- Draws a heatsink down on a processor socket against a leaf spring, and stays on the heatsink when undone.
- Stud: M4 x 0.7 with a shoulder on which the nut is run down. The spring pulls with up to 650 N and travels 2 mm.
- Seat: aluminium, 2.1 mm thick, with a 6 mm hole. Under the head lies a loose washer, 1 mm thick, 8.6 mm outside.
- Beyond the seat is a recess 8.4 mm wide.
- On the head side the nearest fin stands 6.5 mm from the axis.
- T30 driver from the head side, 1.36 N m.
- Off the stud it must turn and slide freely, and it must leave the thread before its captive stop bears.
- Fitted from the head side. 100,000 a year.

I make the nut its own retainer. Its plain end goes through the seat and is then flared to 7 mm, 0.5 mm wider than the hole all round. That needs a soft steel, so I choose C10C, cold-headed with the T30 socket formed in, then drilled, tapped and nickel-plated.

The 5.7 mm shank is also 5.7 mm long: 1 for the washer, 2.1 for the seat, 2.1 of float and 0.5 for the flare. The thread is 3.5 mm long, less than float and spring travel together (4.1 mm), so the nut comes free before the flare bears. A plain 4.5 mm bore, 1.2 mm deep, centres the stud first.

At the thread, 650 N over (5.7² - 4²) x π / 4 = 13 mm² is 50 MPa. The head is 8.6 mm wide and 5 mm high. With a 3 mm socket, 0.9 mm of steel remains between the socket and the drill point.

The part in FreeCAD (millimetres):

```python
"""Middle nut."""

from math import acos, cos, degrees, radians, sin, tan

import FreeCAD as App
import Part
from FreeCAD import Vector

RECESS_FLOOR = 2.1
HEAD_D, HEAD_H, HEAD_R, SHANK_D, NECK_R = 8.6, 5, 0.4, 5.7, 0.2
T30_A, T30_B, T30_FLUTE, T30_LOBE, SOCKET_DEPTH, DISH_D, DISH_H = 5.6, 4.05, 1, 0.45, 3, 6.8, 0.3
THREAD_D = 4
TAP_DRILL = 3.3
DRILL_PAST = 1.1
DRILL_POINT = 118
PILOT_D, PILOT_L = 4.5, 1.2  # plain bore that centres the stud before the thread starts
FLARE_D, FLARE_T, FLARE_R, MOUTH_R = 7, 0.5, 0.2, 0.6  # the bore's wall is flared after fitting, and keeps the nut captive
MIDDLE_FLOAT = 2.1
MIDDLE_THREAD = 3.5
WASHER_T = 1
MIDDLE_SHANK = WASHER_T + MIDDLE_FLOAT + RECESS_FLOOR + FLARE_T


def polar(radius, angle):
    """Point in the XY plane, angle in degrees."""
    return Vector(radius * cos(radians(angle)), radius * sin(radians(angle)), 0)


def minor_arc(start, end, centre):
    """The shorter arc from start to end about centre."""
    radius = (start - centre).Length
    middle = centre + (start + end - centre * 2).normalize() * radius
    return Part.Arc(start, middle, end).toShape()


def hexalobe():
    """ISO 10664 T30."""
    pitch = T30_B / 2 + T30_FLUTE  # radius of the flutes' centres
    reach = T30_A / 2 - T30_LOBE  # radius of the lobe roundings' centres
    joint = T30_FLUTE + T30_LOBE
    span = degrees(acos((pitch**2 + reach**2 - joint**2) / (2 * pitch * reach)))
    edges = []
    for angle in range(0, 360, 60):
        flute = polar(pitch, angle)
        before, after = polar(reach, angle - span), polar(reach, angle + span)
        start = flute + (before - flute) * (T30_FLUTE / joint)
        end = flute + (after - flute) * (T30_FLUTE / joint)
        tip = polar(T30_A / 2, angle + span)
        edges += [
            minor_arc(polar(T30_A / 2, angle - span), start, before),
            Part.Arc(start, polar(T30_B / 2, angle), end).toShape(),
            minor_arc(end, tip, after),
            Part.Arc(tip, polar(T30_A / 2, angle + 30), polar(T30_A / 2, angle + 60 - span)).toShape(),
        ]
    return Part.Face(Part.Wire(edges))


def half_section(corners):
    """Face in the XZ plane from (x, z, radius) corners; the rounded ones are square."""
    points = [Vector(x, 0, z) for x, z, _ in corners]
    edges = []
    last = points[0]
    for i in range(1, len(corners)):
        point, radius = points[i], corners[i][2]
        if radius:
            following = points[(i + 1) % len(points)]
            start = point + (points[i - 1] - point).normalize() * radius
            end = point + (following - point).normalize() * radius
            edges.append(Part.LineSegment(last, start).toShape())
            edges.append(minor_arc(start, end, start + end - point))
            last = end
        else:
            edges.append(Part.LineSegment(last, point).toShape())
            last = point
    edges.append(Part.LineSegment(last, points[0]).toShape())
    return Part.Face(Part.Wire(edges))


shank = MIDDLE_SHANK
thread = MIDDLE_THREAD

slope, pilot, crest, core = tan(radians(90 - DRILL_POINT / 2)), PILOT_D / 2, THREAD_D / 2, TAP_DRILL / 2
shoulder = shank - PILOT_L
root, floor = shoulder - thread, shoulder - thread - DRILL_PAST
head, r, rim = HEAD_D / 2, SHANK_D / 2, FLARE_D / 2

# Half section: the head bears on z = 0, the shank points up.
nut = half_section([
    (0, DISH_H - HEAD_H, 0),
    (r, DISH_H - HEAD_H, 0),
    (DISH_D / 2, -HEAD_H, 0),
    (head, -HEAD_H, HEAD_R),
    (head, 0, NECK_R),
    (r, 0, NECK_R),
    (r, shank - FLARE_T, NECK_R / 2),
    (rim, shank - FLARE_T, FLARE_R),
    (rim, shank, FLARE_R),
    # pilot bore and blind M4 thread for the socket's stud
    (pilot, shank, MOUTH_R),
    (pilot, shoulder, 0),
    (crest, shoulder - slope * (pilot - crest), 0),
    (crest, root, 0),
    (core, root, 0),
    (core, floor, 0),
    (0, floor - slope * core, 0),
]).revolve(Vector(0, 0, 0), Vector(0, 0, 1), 360)

socket = hexalobe().extrude(Vector(0, 0, SOCKET_DEPTH)).translated(Vector(0, 0, -HEAD_H))

result = nut.cut(socket)
Part.show(result)
```
